The motor controller of a small electric aircraft needs cooling air from below. The belly already has an opening for it, 40 mm wide and 70 long, with nothing allowed to stick out into the airstream. Your part turns air from this opening up into the body.

Datum is the opening's front edge, on the belly's outer face; the skin is 1.1 mm thick and rises slightly towards the tail. Two upright cheeks are bonded to the skin beside the opening, with 40 mm between them, and your part is bonded between these. A battery tray lies about 39 mm above the belly. At the tail the air leaves through 400 mm², so the way in shouldn't be tighter than that. Speeds reach 110 km/h. Some rain comes in. 200 a year.

A flush inlet works as a ramp: the roof starts at the skin ahead of the opening and climbs towards the tail. Between two flat cheeks that roof can be a plain rectangle, so I laser it from 2 mm plywood, 40 × 83 mm, and glue it in.

It begins 3 mm ahead of the opening, just above the skin, and rises about 17 mm over 81 mm of length. That is a slope of 12°, gentle enough for the air to follow it. Over the opening's rear edge 11.8 mm stays free above the skin in the middle and 10.9 mm at the cheeks, as the belly curves up sideways. The mean is about 11.5 mm: 11.5 × 40 = 460 mm², more than the outlet's 400.

The load is small. At 110 km/h the ram pressure is 0.57 kPa, which on 33 cm² makes 2 N. The ramp ends well under the tray, so the air can spread there.

Rain comes in with the air, and bare plywood would swell and split. So before I glue it in, both faces and the front and rear edges get two coats of varnish; the long edges stay bare for the glue, which seals them.

The part in CadQuery (millimetres):

```python
"""Air inlet. A flush ramp in the belly, between two cheeks. Its air passes under the packs, over motor controller and power board, and leaves through the motor.
The plate is drawn flat, from the middle of its lower front edge, with y toward the tail. In place this edge lies 3 ahead of the datum and 2.3 above it, and the plate climbs aft at 12 degrees.
It is varnished twice before it is glued in, all but the long edges, which take the glue.
BODY_ROWS and RAMP_ENDS count y from the body's front end, with the datum at 366, and z from a level 68.8 above the datum."""

import cadquery as cq

BODY_ROWS = [(0, 59, 77, 45, 1.85, 2.3), (60, 63, 77, 52, 2.0, 2.3), (130, 68, 76, 64, 2.2, 2.3), (200, 73, 75, 73, 2.3, 2.3),
             (305, 81, 72, 82, 2.4, 2.3), (420, 88, 65, 89, 2.4, 2.3), (520, 85, 56, 87, 2.4, 2.3), (610, 72, 46, 77, 2.3, 2.3),
             (690, 53, 37, 61, 2.2, 2.2), (750, 39, 30, 47, 2.1, 2.1), (796, 29, 26, 33, 2.0, 2.0)]
SHELL = 1.1
INLET_Y = (366, 436)
INLET_W = 40
INLET_DEEP = 14
RAMP_T = 2


def body_row(y):
    """Half width, depth, height and fullness of the body at y, on curves that never overshoot the rows."""
    rates = [[(v - u) / (b[0] - a[0]) for u, v in zip(a, b)] for a, b in zip(BODY_ROWS, BODY_ROWS[1:])]
    slopes = [rates[0], *([2 * p * q / (p + q) if p * q > 0 else 0 for p, q in zip(a, b)] for a, b in zip(rates, rates[1:])), rates[-1]]
    k = min(max(sum(r[0] <= y for r in BODY_ROWS) - 1, 0), len(rates) - 1)
    h = BODY_ROWS[k + 1][0] - BODY_ROWS[k][0]
    t = (y - BODY_ROWS[k][0]) / h
    row = [(1 + 2 * t) * (1 - t) ** 2 * a + t * (1 - t) ** 2 * h * p + t * t * (3 - 2 * t) * b + t * t * (t - 1) * h * q
           for a, b, p, q in zip(BODY_ROWS[k], BODY_ROWS[k + 1], slopes[k], slopes[k + 1])]
    return row[1:]


def belly(x, y):
    half, deep, _, _, power = body_row(y)
    return -deep * (1 - (abs(x) / half) ** power) ** (1 / power)


RAMP_ENDS = [cq.Vector(0, INLET_Y[0] - 3, belly(INLET_W / 2, INLET_Y[0] - 3) + SHELL + 0.3),
             cq.Vector(0, INLET_Y[1] + 8, belly(0, INLET_Y[1] + 8) + INLET_DEEP)]

result = cq.Workplane("XY").box(INLET_W, round((RAMP_ENDS[1] - RAMP_ENDS[0]).Length), RAMP_T, centered=(True, False, False))
```
